Please design the pin that joins a robot's knee rod to the lever on its shank. The rod pushes and pulls with up to 6.3 kN and rocks through 110°. Its eye has a full-complement needle bearing, 12 x 16 x 10 mm, without an inner ring.

Measured along the pin from the inner face of the aluminium lever: the inner cheek lies from 0 to 6.5 mm, bored 9.97; the gap for the rod from 6.5 to 17.5; the outer cheek from 17.5 to 22, bored 11.97. A fixed wall stands at 22.5. On the inner side there is room down to -2.9, in a track 19 mm wide. The pin goes in from the outer side, may not wander either way, and must come out for service. The joint is greased, and some dust reaches it. 800 a year.

The needles run straight on the pin, so it must be a raceway: 100Cr6, turned, hardened through and ground.

The two bores suggest a stepped pin, Ø12 through rod and outer cheek and Ø10 in the inner one. The step rests on the inner cheek's face at 6.5 mm. Behind that cheek an 8 mm E-clip, 1 mm thick, sits in a groove, so step and clip hold the pin on one cheek only. It ends at -2.3 and 22 mm, clear of both walls.

With the rod's force at 12 mm, the outer cheek takes 6.3 x 8.75 / 16.5 = 3.3 kN. Chamfers of only 0.3 mm leave 4.2 mm of bearing length there, or 66 MPa. As a point load the rod bends the Ø12 with 26 N m, about 153 MPa.

An undercut of Ø9.4, 1 mm long, lets the grinding wheel run out at the step.

CAD program (FreeCAD, mm):

```python
"""Lever pin. Stepped, with small chamfers so that it bears over most of both cheeks: all but the undercut in the inner one and the end chamfer in the outer one.
z points outward, and the lever's inner face, from which the brief measures, lies at z = 5.5."""

import FreeCAD as App
import Part
from FreeCAD import Vector

SMALL_LEAD = 0.3
MOUNT_LIP = 5
THIGH_FLOOR = MOUNT_LIP
COVER_INSIDE = 28
ROD_Z = 12.5
ROD_NEEDLES = (12, 16, 10)
SIDE_PLAY = 0.5
PIN_FOOT_D = 10
PIN_END = 3.2
PIN_CLIP = (8, 16, 1)
SHANK_IN = THIGH_FLOOR + SIDE_PLAY
SHANK_REBATE = COVER_INSIDE - SIDE_PLAY
PIN_SHOULDER, PIN_GROOVE, PIN_UNDERCUT = ROD_Z - SIDE_PLAY, (SHANK_IN - PIN_CLIP[2] - 0.05, SHANK_IN), (9.4, 1)  # shoulder and clip hold the lever pin on the inner cheek
LEVER_PIN_SECTION = [
    (0, PIN_END), (PIN_FOOT_D / 2, PIN_END, SMALL_LEAD), *[(d / 2, z) for d, z in zip((PIN_FOOT_D, PIN_CLIP[0], PIN_CLIP[0], PIN_FOOT_D), sorted(PIN_GROOVE * 2))],
    (PIN_FOOT_D / 2, PIN_SHOULDER - PIN_UNDERCUT[1]), (PIN_UNDERCUT[0] / 2, PIN_SHOULDER - PIN_UNDERCUT[1]), (PIN_UNDERCUT[0] / 2, PIN_SHOULDER),
    (ROD_NEEDLES[0] / 2, PIN_SHOULDER, SMALL_LEAD), (ROD_NEEDLES[0] / 2, SHANK_REBATE, SMALL_LEAD), (0, SHANK_REBATE)]


def chamfered(corners):
    """The points of a half section whose corners are (radius, z) or (radius, z, chamfer)."""
    points = []
    for before, corner, after in zip([corners[-1], *corners], corners, [*corners[1:], corners[0]]):
        here = Vector(corner[0], 0, corner[1])
        if len(corner) > 2:
            for other in (before, after):
                direction = Vector(other[0], 0, other[1]) - here
                direction.normalize()
                points.append(here + direction * corner[2])
        else:
            points.append(here)
    return points


def half_section(corners):
    """The face that a turned piece is revolved from."""
    points = chamfered(corners)
    return Part.Face(Part.makePolygon(points + [points[0]]))


corners = LEVER_PIN_SECTION

result = half_section(corners).revolve(Vector(0, 0, 0), Vector(0, 0, 1), 360)
Part.show(result)
```
